We need the piece that joins a swivel castor to the bottom corner of a welded equipment cart. Take the frame's outer corner as datum. A post and two rails of 30 mm square steel tube, 1.5 wall, meet there with their undersides level, each flush with the outer faces. The castor's swivel axis lies 45 mm in from both outer faces. Its top plate is 77 x 67 x 2.5 with four 6.6 holes at 61.5 x 51.5. The wheel touches the floor 30 mm off the swivel axis and can point any way. On an uneven floor one castor may carry 75 kg. Nobody can reach above the joint once the frame is welded, and castors must be replaceable. Nothing may stand out past the cart's outer faces. Eight go on each machine, 480 a year.

Three of the bolt holes fall under the tubes, so nuts are out and the thread has to be in the pad itself. I take 6 mm S235 plate, which welds to the frame and gives M6 one diameter of thread. The rails close two of the holes from above, so the bolts are M6 x 8: past the castor's 2.5 mm plate they hold in 5.5 mm of thread. A 10 mm bolt would meet the rail before its head clamps.

The wheel can stand 15 + 30 = 45 mm inside the tubes' inner faces. With 736 N that bends the plate by 33 N·m. An 88 x 6 section has 528 mm³, so the stress is 63 MPa, well under the 235 MPa yield.

The pad is 88 square and centred on the swivel axis. It covers the castor's plate on all sides and ends 1 mm inside the cart's faces. The corners have a 4 mm radius. It is laser-cut, then drilled and tapped in a jig so that the four threads match the castor.

The model, in CadQuery:

```python
"""Castor pad. The origin is on the swivel axis, 45 mm in from both outer faces of the frame; the castor's plate bears on z = 0, the tubes on z = 6."""

import cadquery as cq

PAD = 88
PAD_T = 6
CASTOR_HOLES = (61.5, 51.5)

result = (
    cq.Workplane("XY")
    .rect(PAD, PAD)
    .extrude(PAD_T)
    .edges("|Z")
    .fillet(4)
    .faces(">Z")
    .workplane(origin=(0, 0, PAD_T))
    .rarray(*CASTOR_HOLES, 2, 2)
    .hole(6)
)
```
